An encoder is driven from a motor shaft through a floating plastic slider, with one hub on each side of it.

1. Shaft stub: 6.94 mm across, 3.5 mm long, with a flat 2.97 mm from its centre. The encoder's spindle has the same stub.
2. Slider: a straight channel for a 5 mm wide driver, open to radius 16.5 mm. Outside the channel, nothing may reach beyond radius 7.6 mm.
3. The hub must slide along the channel by a few tenths of a millimetre as the shafts run out of line, and must not rock on its stub.
4. The encoder takes about 0.03 N m; speed up to 6,000 rpm.
5. Needed: 12,000 a year, the same piece for both sides.

Everything asked for lies in one flat outline, so the hub is a plain prism, 3.5 mm thick, pressed and sintered to shape and then tumbled to take off the burrs that would scrape the plastic. At 12,000 a year that avoids milling the wings and broaching the bore.

Two wings, 5 mm wide, reach to radius 15 mm. That long grip keeps the angle error small for any play, and leaves 1.5 mm free at each end. The body between them is 14 mm across, which stays 0.6 mm inside radius 7.6 mm and leaves 3.5 mm of wall round the bore. The body thus limits the sliding to 0.6 mm each way, enough for the few tenths needed.

The bore is 7 mm with a flat at 3 mm, so the wings always stand in the same direction to the stub. Its 0.06 mm of play lets the hub go on by hand; retaining compound fills that play and stops it rocking.

The part in build123d (millimetres):

```python
"""Coupling hub."""

import functools
from build123d import *

HUB_D, HUB_T, WING_W, WING_R = 14, 3.5, 5, 15
HUB_BORE = 7
HUB_FLAT = 3


@functools.cache
def hub_outline():
    with BuildSketch() as plan:
        Circle(HUB_D / 2)
        Rectangle(2 * WING_R, WING_W)
        fillet(plan.vertices(), 0.5)
        with BuildSketch(mode=Mode.SUBTRACT):
            Circle(HUB_BORE / 2)
            split(bisect_by=Plane.YZ.offset(HUB_FLAT), keep=Keep.BOTTOM)
    return plan.sketch


with BuildPart() as hub:
    extrude(hub_outline(), amount=HUB_T, dir=(0, 0, 1))

result = hub.part
```
